Wanted: the visible half of the free-running rear wheel on a toy tank, 200,000 a year. Measure outward from the track's middle plane.

The other half meets yours on that plane. Its spigot, 27.5 mm outside, reaches 2 mm into your half and has two opposite notches, 1.2 mm wide at the plane and 2.6 mm at the spigot's end. A 3 mm steel axle, common to both halves and knurled where it is pressed into them, ends 4.5 mm out.

The rubber track is 8.8 mm wide, with its inner face at 16.7 mm radius. Its arched lugs reach in to 15.2 mm in the middle. It pulls on the wheel with about 1.8 N in all. The floor is 18.3 mm below the axle.

The outermost point may lie 7.9 mm out. The face should look like a spoked tank wheel and show no axle end.

The load is small, so appearance and the mould decide. ABS, injection moulded, gives a good visible face.

The 2.97 mm bore is blind and 4.5 mm deep. The axle presses in until it meets the floor, which sets the wheel's position, and a domed cap hides its end.

The drum is smooth, since this wheel only follows the track. It rises from 15.2 mm radius at the split to 16.1 mm toward the flange, to match the arch of the lugs. The flange starts 5.3 mm out, which leaves 0.9 mm beside the track. At 17.8 mm radius it clears the floor by 0.5 mm.

A 27.8 mm mouth takes the other half's spigot. Two wedges in it turn the halves into line as they close. Six spokes, narrower in the middle than at their ends, join hub and rim, with open gaps between them. The face ends 7.9 mm out.

The six mock wheel nuts are half balls, 0.9 mm across, whose sides run straight down from the widest point to hub and spoke. Full balls would overhang by 0.13 mm below their middle and catch in the mould.

CAD program (CadQuery, mm):

```python
"""Outer wheel. It turns about z, and outward is +z. The track's middle plane, where the halves meet, is at z = 40.6."""

import math
import cadquery as cq

TRACK_X = 40.6
DRUM_R = 15.2
RIM_R = 17.8
MOUTH_R = 13.9
SPOKES = 6
GROOVE_R, GROOVE_W = 16.1, 6.6  # the drums are hollowed to the arch of the track's lugs
CHANNEL_X = (35.6, 45.9)
WHEEL_X = 48.5
SPOKE = [(4.6, 3, 2.3, 1.9), (8.3, 1.85, 1.15, 2.1), (11.5, 2.4, 1.7, 2.5), (14.3, 3.2, 2.5, 3)]  # radius, half widths of foot and top, height
HUB_D = 6
SPOKE_X = 43.5
SPIGOT_T = 1.1
AXLE_D = 3
AXLE_END = 45.1
LEAD_IN = 0.3
PIN_PRESS = 0.015


def drum_line(flange):
    """Half the hollow drum as (r, z), from the wheel's split to one of its flanges."""
    half = math.copysign(GROOVE_W / 2, flange - TRACK_X)
    rise = GROOVE_R - DRUM_R
    arch = (rise**2 + half**2) / (2 * rise)  # upright at the split
    return (
        cq.Workplane("XZ")
        .moveTo(DRUM_R, TRACK_X)
        .radiusArc((GROOVE_R, TRACK_X + half), math.copysign(arch, half))
        .lineTo(GROOVE_R + 0.03, flange)
    )


def wheel_keys(inner):
    """Two wedges that turn one half of a wheel into line with the other as they close, from the radius inner outward"""
    key = (
        cq.Workplane("YZ", origin=(inner, 0, 0))
        .polyline([(-1.6, SPOKE_X), (1.6, SPOKE_X), (0.6, TRACK_X), (-0.6, TRACK_X)])
        .close()
        .extrude(MOUTH_R + 0.5 - inner)
    )
    return key.union(key.mirror("YZ"))


def make_outer_wheel():
    outer, r = CHANNEL_X[1], AXLE_D / 2 - PIN_PRESS

    sections = [
        cq.Wire.makePolygon(
            [
                cq.Vector(radius, -foot, SPOKE_X),
                cq.Vector(radius, foot, SPOKE_X),
                cq.Vector(radius, top, SPOKE_X + high),
                cq.Vector(radius, -top, SPOKE_X + high),
            ],
            close=True,
        )
        for radius, foot, top, high in SPOKE
    ]
    # flute and two mock bolt holes
    flute = (
        cq.Workplane("XY", origin=(0, 0, SPOKE_X + 1.5))
        .polyline([(6.8, -0.25), (13.5, -0.65), (13.5, 0.65), (6.8, 0.25)])
        .close()
        .extrude(3)
    )
    bolts = (
        cq.Workplane("XY", origin=(0, 0, SPOKE_X + 2.1))
        .pushPoints([(12.8, 1.4), (12.8, -1.4)])
        .circle(0.4)
        .extrude(3)
    )
    # mock wheel nut: a half ball on a straight foot, with no undercut
    nut = (
        cq.Workplane("XY", origin=(5.3, 0, 45))
        .circle(0.45)
        .extrude(0.8)
        .union(cq.Workplane("XY", origin=(5.3, 0, 45.8)).sphere(0.45, angle1=0))
    )
    spoke = cq.Workplane(obj=cq.Solid.makeLoft(sections)).cut(flute).cut(bolts).union(nut)

    wheel = (
        drum_line(outer)
        .lineTo(RIM_R, outer)
        .lineTo(RIM_R, WHEEL_X - 0.8)
        .lineTo(RIM_R - 0.7, WHEEL_X)
        .lineTo(15.8, WHEEL_X)
        .lineTo(15.5, WHEEL_X - 0.6)
        .lineTo(14.5, WHEEL_X - 0.6)
        .lineTo(MOUTH_R + 0.1, WHEEL_X - 1.2)
        .lineTo(MOUTH_R, SPOKE_X)
        .lineTo(MOUTH_R, TRACK_X)
        .close()
        # hub with its domed cap
        .moveTo(0, AXLE_END)
        .lineTo(r, AXLE_END)
        .lineTo(r, TRACK_X + LEAD_IN)
        .lineTo(r + LEAD_IN, TRACK_X)
        .lineTo(HUB_D / 2, TRACK_X)
        .lineTo(HUB_D / 2 + 0.05, SPOKE_X)
        .lineTo(5.8, SPOKE_X)
        .lineTo(5.7, 45.4)
        .lineTo(5.1, 46)
        .lineTo(4.1, 46)
        .lineTo(4, 46.7)
        .radiusArc((0, 47.5), -10.4)
        .close()
        .revolve(360, (0, 0, 0), (0, 1, 0))
    )
    for i in range(SPOKES):
        wheel = wheel.union(spoke.rotate((0, 0, 0), (0, 0, 1), i * 360 / SPOKES))
    return wheel.union(wheel_keys(MOUTH_R - SPIGOT_T))


result = make_outer_wheel()
```
